A laser and a receiver look at the end of a spinning shaft. This part must return one flash to the receiver in each turn.

- Datum: the shaft's end face, z = 0; the optics lie on the negative side; mm.
- Shaft: stub 4.5 across and 3.3 long, with a knurl 0.1 proud.
- Laser beam: parallel to the shaft, 5 off its axis.
- Receiver: lens 7 across, centred 3.7 off the axis on the opposite side, facing the shaft.
- Mirrors available: self-adhesive film, 3.2 x 3.6.
- Room: a bore of 13.6 around it; the optics' mount begins at z = -5.2; a clip 7 across sits from z = 4.7.
- Up to 10,000 rpm in both directions, so it must be balanced and stay on.
- 20,000 a year.

To send the beam back beside itself, I use two mirrors at 45° that face each other. The first turns the beam across the axis and the second turns it into the lens. Their middles are 6.2 mm apart and centred 1.4 mm off the axis, so a beam at -5 mm leaves at +2.2 mm, inside the lens. Half a turn later the mirrors are out of place and the beam falls mostly on black plastic.

The part is moulded in black ABS, which returns little light of its own. A disc 12.6 mm across and 1.2 mm thick carries a bar 4.2 mm wide and 2.6 mm deep, notched to form the two facets. The notch opens toward the optics, so the tool pulls straight. Because the notch is off centre, the bar ends short at 4.6 mm on one side to balance it.

The hub is 3 mm high, with a bore of 4.46 mm that presses over the knurl. At its lowest the rotor reaches z = -3.8 and stays 1.4 mm clear of the optics' mount.

The model, in FreeCAD:

```python
"""Rotor."""

import FreeCAD as App
import Part
from FreeCAD import Vector

PLAY = 0.1
STUB, TIGHT = (4.5, 3.3), 0.04  # the rotor's seat, whose knurl stands 0.1 proud
ROTOR_D, ROTOR_T, ROTOR_HUB = 12.6, 1.2, (7.6, 3)
BAR_W, BAR_H, BAR_END = 4.2, 2.6, 4.6  # the bar ends short, to balance its notch
NOTCH_X, MIRROR_SPAN = -1.4, 6.2

(hub, high), bore = ROTOR_HUB, STUB[0] - TIGHT
bottom = -ROTOR_T - BAR_H
wide, narrow = (MIRROR_SPAN + BAR_H) / 2, (MIRROR_SPAN - BAR_H) / 2

notch = Part.Face(Part.makePolygon([
    Vector(NOTCH_X - wide, -BAR_W, bottom),
    Vector(NOTCH_X + wide, -BAR_W, bottom),
    Vector(NOTCH_X + narrow, -BAR_W, -ROTOR_T),
    Vector(NOTCH_X - narrow, -BAR_W, -ROTOR_T),
    Vector(NOTCH_X - wide, -BAR_W, bottom),
])).extrude(Vector(0, 2 * BAR_W, 0))

bar = Part.makeBox(
    ROTOR_D, BAR_W, BAR_H, Vector(BAR_END - ROTOR_D, -BAR_W / 2, bottom)
).cut(notch)

# the disc starts as thick as disc and bar together
disc = Part.Face(Part.makePolygon([
    Vector(0, 0, bottom),
    Vector(ROTOR_D / 2, 0, bottom),
    Vector(ROTOR_D / 2, 0, 0),
    Vector(hub / 2 + PLAY, 0, 0),
    Vector(hub / 2, 0, high),
    Vector(bore / 2, 0, high),
    Vector(bore / 2, 0, 0),
    Vector(0, 0, 0),
    Vector(0, 0, bottom),
])).revolve(Vector(0, 0, 0), Vector(0, 0, 1), 360)

foot = [
    edge for edge in disc.Edges
    if isinstance(edge.Curve, Part.Circle)
    and abs(edge.Curve.Radius - (hub / 2 + PLAY)) < 1e-6
]  # the foot of the hub
disc = disc.makeFillet(0.5, foot)

# clear everything around the bar, below the disc
waste = Part.makeBox(
    2 * ROTOR_D, 2 * ROTOR_D, BAR_H, Vector(-ROTOR_D, -ROTOR_D, bottom)
).cut(bar)

result = disc.cut(waste)
Part.show(result)
```
